- Datum: axis of an egg 70 mm high, 56 mm across at 30 mm up; origin 36 mm up. z points forwards, rising 15°; y is up, square to it.
- The part is the egg's back and its standing base. It houses cell and sounder of a kitchen timer.
- Front shell: seam through z -0.5, tilted 6°. Its edge is 1 mm thick for 2.2 mm. Its hole for the base has radius 13.1 mm. Its posts end at (±16.5, 13.5, 6.7) and (±14, -25.5, 4), for 2 × 8 mm screws with 3.8 mm heads.
- AAA cell, up to 10.5 × 44.5 mm, along x at y -6, z -7. Fingers must lift it out; reversed, it must not connect.
- Two contacts, 10.7 × 8.2 × 0.4 mm, inner faces x ±24.4, dimples 0.8 mm, tails 3 mm wide running forwards.
- Door from behind, swinging about y 1.5, z -29; toe and latch 10.2 mm wide.
- Piezo disc, 20 mm, at y 15.5, z -11, sounding 2,048 Hz.
- Main board's back: z 6.9; keys push it at y -22 with 10 N.
- Yearly: 100,000.

The cell bay, the screw wells and the thumb recess open backwards, and the sounder's seat opens forwards, so an ABS moulding drawn along z needs only two mould halves.

The trough is 49.6 × 11 mm. Ribs at its ends form 0.6 mm slots for the contacts and stop the cell's shoulder 1.2 mm from the plate. A nub passes their 8 mm throat, but a flat end stays 0.4 mm off the dimple. A scoop 18 mm wide leaves nearly 10 mm beside the cell for a fingertip.

The bay's lower wall is an arc about the door's pivot, so the door can swing. Two notches take its toe and latch.

The disc is glued on a ring with an 18.6 mm bore. Behind it lie about 2.4 cm³ and seven 1.4 mm holes. With 10.8 mm² of area and 2.9 mm of effective length, they resonate near 2.1 kHz.

A rib stands 0.2 mm behind the board at the keys and limits its bending. The lip is 1 mm thick and 2 mm high, with 0.1 mm of play.

The part in CadQuery (millimetres):

```python
"""Rear shell."""

from math import cos, radians, sin, tan

import cadquery as cq

HEIGHT, BELLY, HEEL, BASE_BLEND = 70, 30, 34, 5
RADIUS = 28  # the same from front to back
LEAN, FACE_HEIGHT = 15, 36
FACE = cq.Location((0, 0, FACE_HEIGHT), (90 - LEAN, 0, 0))
FLOOR = cq.Plane(FACE.inverse)
SIDES = (-1, 1)
THROUGH, WIDE = 30, 100  # a depth and a width that pass the egg's skin
WALL, THIN, RIB = 1.5, 1.2, 1
DRAFT, BORE_DRAFT, SHUT_OFF = 1, 0.6, 3
FIT = 0.1
PLAY = 0.2
SEAM = cq.Plane(cq.Location((0, 0, -0.5), (6, 0, 0)))  # the shells part close to the egg's widest line
LIP, BASE_R = 2, 13  # stepped lip; the base belongs to the rear shell
WEDGE_Z = 13
KEY_RISE = 4.5
BOARD_Z = WEDGE_Z - KEY_RISE
BOARD_T = 1.6
BACKSTOP_L, BACKSTOP_Y = 16, -21
BAR = 2
CLEAR = 2.5
WELL_D = 4.4
CASE_POSTS = [(side * x, y, z) for x, y, z in ((16.5, 13.5, BOARD_Z - BOARD_T - PLAY), (14, -25.5, 4)) for side in SIDES]
CELL_Y, CELL_Z, DECK_Z, BAY_TOP = -6, -7, -10, 0.5
SCOOP_W, SCOOP_L = 18, 15  # from the cell's axis: a fingertip gets beside and under it
TROUGH_L, TROUGH_W, SLOT, THROAT = 49.6, 11, 0.6, 8
TROUGH_Z = CELL_Z + TROUGH_W / 2
TAIL_W = 3
PIVOT = (0, BAY_TOP + RIB, -29)
SWING = 24
LATCH_W = 10
THUMB_W = 12
THUMB_Y = -23
THUMB_Z = -25
NOTCHES, NOTCH_L = [(0, 0, -24), (0, -20.7, -17.5)], 4  # in the bay's walls, for the toe and the latch
PIEZO_D = 20
PIEZO_Y = 15.5
PIEZO_Z = -11
CHAMBER_D, SOUND_HOLE, SOUND_RING = 18.6, 1.4, 6


def egg(inset=0):
    """The solid egg, or what lies so far under its skin."""
    points = [
        (
            (RADIUS - inset) * sin(radians(a)),
            BELLY + ((HEIGHT - BELLY if abs(a) < 90 else HEEL) - inset) * cos(radians(a)),
        )
        for a in range(-180, 181, 15)
    ]
    profile = (
        cq.Sketch()
        .spline(points)
        .assemble()
        .push([(WIDE / 2, inset + WIDE / 2)])
        .rect(WIDE, WIDE, mode="i")
        .reset()
    )
    body = (
        cq.Workplane("YZ")
        .placeSketch(profile)
        .revolve(360, (0, 0, 0), (0, 1, 0))
        .edges("%CIRCLE")
        .fillet(BASE_BLEND - inset)
    )
    return cq.Workplane(obj=body.val().moved(FACE.inverse))


def rear_side():
    """All that lies behind the seam, and the base."""
    base = cq.Workplane(FLOOR).workplane(offset=WALL).circle(BASE_R).extrude(-WIDE)
    return cq.Workplane(SEAM).rect(2 * WIDE, 2 * WIDE).extrude(-WIDE).union(base)


def drafted_block(top, width, length, draft=DRAFT):
    """A block that widens backwards, towards -z, from `top`, the centre of its front end."""
    x, y, z = top
    spread = 2 * THROUGH * tan(radians(draft))
    return (
        cq.Workplane(origin=(x, y, z - THROUGH))
        .rect(width + spread, length + spread)
        .extrude(THROUGH, taper=draft)
    )


def bay(wall=0, floor=0):
    # its lower wall is the arc on which the door swings
    swing = cq.Workplane("YZ", origin=PIVOT).circle(SWING + wall).extrude(THROUGH, both=True)
    return drafted_block((0, BAY_TOP + wall - WIDE / 2, DECK_Z + floor), WIDE, WIDE).intersect(swing)


def bay_notches():
    toe, latch = (drafted_block(top, LATCH_W + 2 * PLAY, NOTCH_L, SHUT_OFF) for top in NOTCHES)
    return toe.union(latch)


def rear_hollows(wall=0, floor=0):
    # bay, thumb recess, finger scoop, trough and screw wells, or their walls
    scoop = (
        cq.Workplane(origin=(0, CELL_Y - SCOOP_L / 2, TROUGH_Z + floor))
        .placeSketch(
            cq.Sketch()
            .rect(SCOOP_W + 2 * wall, SCOOP_L + 2 * wall)
            .vertices()
            .fillet(BAR + wall)
            .reset()
        )
        .extrude(-THROUGH, taper=-DRAFT)
    )
    hollows = (
        bay(wall, floor)
        .union(drafted_block((0, THUMB_Y, THUMB_Z + floor), THUMB_W + 2 * wall, THUMB_W))
        .union(scoop)
        .union(drafted_block((0, CELL_Y, TROUGH_Z + floor), TROUGH_L + 6 * wall, TROUGH_W + 2 * wall))
    )
    for x, y, z in CASE_POSTS:
        well = (
            cq.Workplane(origin=(x, y, z - THIN + floor))
            .circle(WELL_D / 2 + wall)
            .extrude(-THROUGH, taper=-DRAFT)
        )
        hollows = hollows.union(well)
    return hollows


def rear_fittings():
    rim = cq.Workplane(origin=(0, PIEZO_Y, PIEZO_Z))
    ribs_top = (0, PIEZO_Y, PIEZO_Z + RIB)
    return (
        # the disc is glued on the sound chamber's rim
        rim.circle(CHAMBER_D / 2 + THIN)
        .extrude(-THROUGH, taper=-DRAFT)
        # ribs centre it, and tie in the wells
        .union(drafted_block(ribs_top, 2 * CASE_POSTS[1][0], RIB))
        .union(drafted_block(ribs_top, RIB, PIEZO_D + 2 * THIN))
        # backs the board behind its keys
        .union(drafted_block((0, BACKSTOP_Y, BOARD_Z - BOARD_T - PLAY), BACKSTOP_L, RIB))
        .cut(cq.Workplane(origin=ribs_top).circle(PIEZO_D / 2 + PLAY).extrude(-RIB))
        .cut(
            cq.Workplane(origin=(0, PIEZO_Y, PIEZO_Z))
            .circle(CHAMBER_D / 2)
            .extrude(-THROUGH, taper=DRAFT)
        )
        .union(rear_hollows(RIB, THIN))
        .intersect(egg(THIN))
    )


# lip, drafted inside
lip = cq.Workplane(SEAM).workplane(offset=LIP)
mouth = (
    cq.Face.makePlane(2 * WIDE, 2 * WIDE, lip.plane.origin, lip.plane.zDir)
    .intersect(egg(2 * RIB + FIT).val())
    .Wires()[0]
)
opening = cq.Solid.makeLoft([mouth, mouth.scale(0.98).translate(cq.Vector(0, 0, -THROUGH))])
shell = egg(RIB + FIT).intersect(lip.rect(2 * WIDE, 2 * WIDE).extrude(-WIDE)).cut(cq.Workplane(obj=opening))

shell = (
    shell.union(egg().intersect(rear_side()).cut(egg(WALL)))
    .union(rear_fittings())
    .cut(rear_hollows())
    .cut(bay_notches())
)

# ribs form the contacts' slots, and stop a reversed cell
spread = 2 * (TROUGH_Z - DECK_Z) * tan(radians(BORE_DRAFT))
shell = shell.union(
    cq.Workplane(origin=(0, CELL_Y, TROUGH_Z))
    .rarray(TROUGH_L - 2 * SLOT - RIB, THROAT + 2 * RIB, 2, 2)
    .rect(RIB + spread, 2 * RIB + spread)
    .extrude(DECK_Z - TROUGH_Z, taper=BORE_DRAFT)
)

for post in CASE_POSTS:
    shell = shell.cut(cq.Workplane(origin=post).circle(CLEAR / 2).extrude(-WALL))

# windows for the contacts' tails
shell = shell.cut(
    cq.Workplane(origin=(0, CELL_Y, TROUGH_Z))
    .rarray(TROUGH_L - RIB, 1, 2, 1)
    .rect(RIB, TAIL_W + RIB)
    .extrude(THIN)
)

# seven holes tune the chamber to 2.1 kHz
shell = shell.cut(
    cq.Workplane(origin=(0, PIEZO_Y, PIEZO_Z))
    .circle(SOUND_HOLE / 2)
    .polarArray(SOUND_RING / 2, 0, 360, 6)
    .circle(SOUND_HOLE / 2)
    .extrude(-THROUGH)
)

result = shell
```
